Connector box on top of a servo motor. Datum: middle of its underside; x to the rear, z up.

- Below: a flat base with a 44 mm lead hole and an O-ring round it, 51 mm inside, 2 mm cord. M5 screws at (±31.5, ±27.5).
- In front: a power receptacle facing forward, seat at x = -40.5, axis at z = 28. Flange 50 mm square, M3 screws on a 39.7 mm square; its 30 mm body reaches 8 mm behind the flange, its contacts 11 mm.
- Lid: seats on a plane through x = -1, z = 32 that falls to the rear at 39°; two M3 screws, 20.2 mm either side of the middle.
- Leads: four of 4.2 mm and four thin ones, with slack, connected from behind the receptacle.
- IP65, about 100 °C; top below z = 54.5.

2,000 needed a year.

The box turns the leads from vertical to forward and seals three faces. Hollow, with a flange and a foot, it is a part for pressure die casting in A380; the drafted rooms come out of the die and only the holes are drilled.

The foot is 73 x 63 mm and 3 mm thick. It covers the O-ring fully and takes the M5 screws outside the seal, on raised pads.

The room for the leads is 41.5 x 36 mm at the foot, in a body 48.6 mm wide. This leaves side walls of 6.3 mm, enough for the lid's M3 threads. Along the lid's slope the body falls from about 53 mm in front to 11 mm at the rear, so fingers and tools reach the back of the receptacle.

A neck leads forward to a 5 mm flange. Its opening is 34 mm wide, which passes the receptacle's 30 mm body and its wired contacts.

CAD program (CadQuery, mm):

```python
"""Power box."""

import cadquery as cq
from math import cos, radians, sin, tan

TAP_DRILL = {2.5: 2.05, 3: 2.5, 4: 3.3, 5: 4.2, 6: 5.0, 8: 6.8, 10: 8.5}
CLEARANCE = {2.5: 2.9, 3: 3.4, 4: 4.5, 5: 5.5, 6: 6.6}
DRILL_POINT = 118
FOOT_L, FOOT_W, FOOT_T, FOOT_BLEND = 73, 63, 3, 1.5
FOOT_PAD_R, FOOT_PAD_H = 4.8, 0.5
BOX_SPOTS = [(x, y) for x in (-31.5, 31.5) for y in (-27.5, 27.5)]
BOX_FRONT, BOX_BACK, BOX_W = -26.5, 24.5, 48.6
BOX_ROOM = (41.5, 36, 7)  # length, width, corner radius
SPLIT_X, SPLIT_Z, SPLIT_ANGLE = -1, 32, 39
SOCKET_Z = 28
SOCKET_FACE = -40.5
SOCKET_SQUARE = 50
SOCKET_PITCH = 39.7
NECK_R = 22.5
NECK_FLANGE_T = 5
SOCKET_TAP, LID_TAP = (3, 5.5, 7.5), (3, 8, 10)
LID_SCREW_Y = 20.2


def polar(r, angle):
    return r * cos(radians(angle)), r * sin(radians(angle))


def section(points):
    """Half section of a round piece from (radius, z) corners."""
    return cq.Workplane("XZ").polyline(points).close()


def point_length(d):
    return d / 2 / tan(radians(DRILL_POINT / 2))


def tapped(thread, threaded, depth):
    """The room of a blind tapped hole, from z = 0 down."""
    r = TAP_DRILL[thread] / 2
    return section([(0, 0), (thread / 2, 0), (thread / 2, -threaded), (r, -threaded), (r, -depth),
                    (0, -depth - point_length(2 * r))]).revolve(360, (0, 0, 0), (0, 1, 0)).val()


def rounded_rectangle(length, width, radius):
    return cq.Sketch().rect(length, width).vertices().fillet(radius)


SPLIT = cq.Plane(
    origin=(SPLIT_X, 0, SPLIT_Z),
    xDir=(cos(radians(SPLIT_ANGLE)), 0, -sin(radians(SPLIT_ANGLE))),
    normal=(sin(radians(SPLIT_ANGLE)), 0, cos(radians(SPLIT_ANGLE))),
)


def above_split():
    """Everything on the lid's side of the split."""
    return cq.Workplane(SPLIT).rect(200, 200).extrude(100)


def box_room():
    """The way for the leads from the foot up to the lid's seat."""
    return (
        cq.Workplane("XY", origin=(SPLIT_X + 0.25, 0, 0))
        .placeSketch(rounded_rectangle(*BOX_ROOM))
        .extrude(55, taper=1.5)
        .cut(above_split())
    )


def neck_room():
    outline = (
        cq.Sketch()
        .polygon([(-17, 6), (17, 6), (17, SOCKET_Z + 17), (-17, SOCKET_Z + 17), (-17, 6)])
        .vertices("<Y").fillet(7)
        .reset()
        .vertices(">Y").fillet(16)
        .reset()
    )
    return cq.Workplane("YZ", origin=(SOCKET_FACE, 0, 0)).placeSketch(outline).extrude(30, taper=1.8)


def box_corings():
    """Blind holes from below that keep the front corners thin."""
    pin = cq.Solid.makeCone(2.5, 2, 8)
    return (
        cq.Workplane("XY")
        .pushPoints([(BOX_FRONT - 0.5, s * 19.3) for s in (1, -1)])
        .eachpoint(lambda loc: pin.moved(loc))
    )


def box_casting():
    flange_back = SOCKET_FACE + NECK_FLANGE_T
    flange = (
        cq.Workplane("XY", origin=(flange_back - (NECK_FLANGE_T + 2) / 2, 0, FOOT_T))
        .rect(NECK_FLANGE_T + 2, SOCKET_SQUARE + 0.6)
        .extrude(SOCKET_SQUARE, taper=0.8)
        .edges("|X").edges(">Z").fillet(4)
        .cut(cq.Workplane("YZ", origin=(SOCKET_FACE, 0, 0)).rect(200, 200).extrude(-10))
    )
    pad = section([
        (0, 0), (FOOT_PAD_R - 0.1, 0), (FOOT_PAD_R, FOOT_T),
        (FOOT_PAD_R - 0.3, FOOT_T + FOOT_PAD_H), (0, FOOT_T + FOOT_PAD_H),
    ]).revolve(360, (0, 0, 0), (0, 1, 0)).val()
    pads = cq.Workplane("XY").pushPoints(BOX_SPOTS).eachpoint(lambda loc: pad.moved(loc))
    foot = (
        cq.Workplane(cq.Plane(origin=(0, 0, FOOT_T), xDir=(1, 0, 0), normal=(0, 0, -1)))
        .placeSketch(rounded_rectangle(FOOT_L, FOOT_W, 4))
        .extrude(FOOT_T, taper=1)
    )
    side, rise = polar(NECK_R, 1)
    neck = (
        cq.Workplane("YZ", origin=(flange_back - 1, 0, 0))
        .moveTo(-side, SOCKET_Z + rise)
        .lineTo(-NECK_R - 0.45, FOOT_T)
        .lineTo(NECK_R + 0.45, FOOT_T)
        .lineTo(side, SOCKET_Z + rise)
        .threePointArc((0, SOCKET_Z + NECK_R), (-side, SOCKET_Z + rise))
        .close()
        .extrude(BOX_FRONT + 1.5 - flange_back + 1)
    )
    rib = (
        cq.Workplane("XY", origin=((flange_back + BOX_FRONT) / 2, 0, SOCKET_Z + NECK_R - 1))
        .rect(BOX_FRONT - flange_back + 3, 3.5)
        .extrude(2.5, taper=5)
    )
    return (
        cq.Workplane("XY", origin=((BOX_FRONT + BOX_BACK) / 2, 0, FOOT_T))
        .placeSketch(rounded_rectangle(BOX_BACK - BOX_FRONT, BOX_W, 3))
        .extrude(52, taper=0.8)
        .cut(above_split())
        .union(foot)
        .edges()
        .filter(lambda e: abs(e.Center().z - FOOT_T) < 1e-3
                and abs(e.Center().y) < BOX_W / 2 + 1
                and abs(e.Center().x) < FOOT_L / 2 - 2)
        .fillet(FOOT_BLEND)
        .union(pads)
        .union(flange)
        .union(neck)
        .union(rib)
        .cut(box_room())
        .cut(neck_room())
        .cut(box_corings())
    )


foot_holes = (
    cq.Workplane("XY")
    .pushPoints(BOX_SPOTS)
    .circle(CLEARANCE[5] / 2)
    .extrude(FOOT_T + FOOT_PAD_H)
)
socket_holes = (
    cq.Workplane("ZY", origin=(SOCKET_FACE, 0, SOCKET_Z))
    .rarray(SOCKET_PITCH, SOCKET_PITCH, 2, 2)
    .eachpoint(lambda loc: tapped(*SOCKET_TAP).moved(loc), useLocalCoordinates=True)
)
lid_holes = (
    cq.Workplane(SPLIT)
    .pushPoints([(0, s * LID_SCREW_Y) for s in (1, -1)])
    .eachpoint(lambda loc: tapped(*LID_TAP).moved(loc), useLocalCoordinates=True)
)

result = box_casting().cut(foot_holes).cut(socket_holes).cut(lid_holes)
```
